Each rear corner of a lab vehicle rides on a bought swivel castor. This part carries the castor between two cross members of the welded frame.

- The cross members are steel angles. Their upright legs face each other 110 mm apart and reach from 105 to 145 mm above the floor.
- The castor is 128 mm high to the top of its mounting plate. That plate is 100 x 85 mm, with four holes for M8 on 80 x 60 mm; the 100 and the 80 run from one angle to the other.
- The swivel axis lies midway between the angles, 65 mm from a side member of the frame.
- The wheel touches the floor 55 mm off the swivel axis, in any direction, and carries up to 1,270 N.
- Ten a year.

I use a flat 110 x 110 x 5 mm plate of S235, laser cut and welded to the angles along two edges. One side of the square is the gap; the other covers the castor's 85 mm plate and leaves 10 mm to the side member. Its underside goes 128 mm above the floor, within the height of the angles' legs.

Four 9 mm holes on 60 x 80 mm take the M8 bolts. The rows stand 15 mm from the welded edges, so the load has little leverage. When the wheel trails toward an angle, its contact lies right under that edge, which then takes all 1,270 N. That bends the plate with 1,270 x 15 = 19 N m. Less two holes, 92 mm of width at 5 mm thick gives 50 MPa. A wheel that trails along the angles asks more: the two bolts on its side push with 1,270 x (1/2 + 55/60) = 1,800 N, half of it toward each edge. If that half of the plate gets no help from the other, 900 x 15 = 13.5 N m on 55 - 9 = 46 mm of width gives 70 MPa. The worst direction lies between, about 60 degrees from the first, with 77 MPa, against a yield of 235.

The part in CadQuery (millimetres):

```python
"""Castor plate. Its origin lies on the swivel axis at the plate's underside, 128 above the floor; y runs from one angle to the other."""

import cadquery as cq

CLEAR = {3: 3.4, 4: 4.5, 5: 5.5, 6: 6.6, 8: 9}  # clearance holes for metric screws
CASTOR_PLATE = (110, 110, 5)
CASTOR_HOLES = (80, 60)

result = (
    cq.Workplane("XY")
    .box(*CASTOR_PLATE, centered=(True, True, False))
    .faces(">Z")
    .workplane(origin=(0, 0, 0))
    .rarray(*CASTOR_HOLES[::-1], 2, 2)
    .hole(CLEAR[8])
)
```
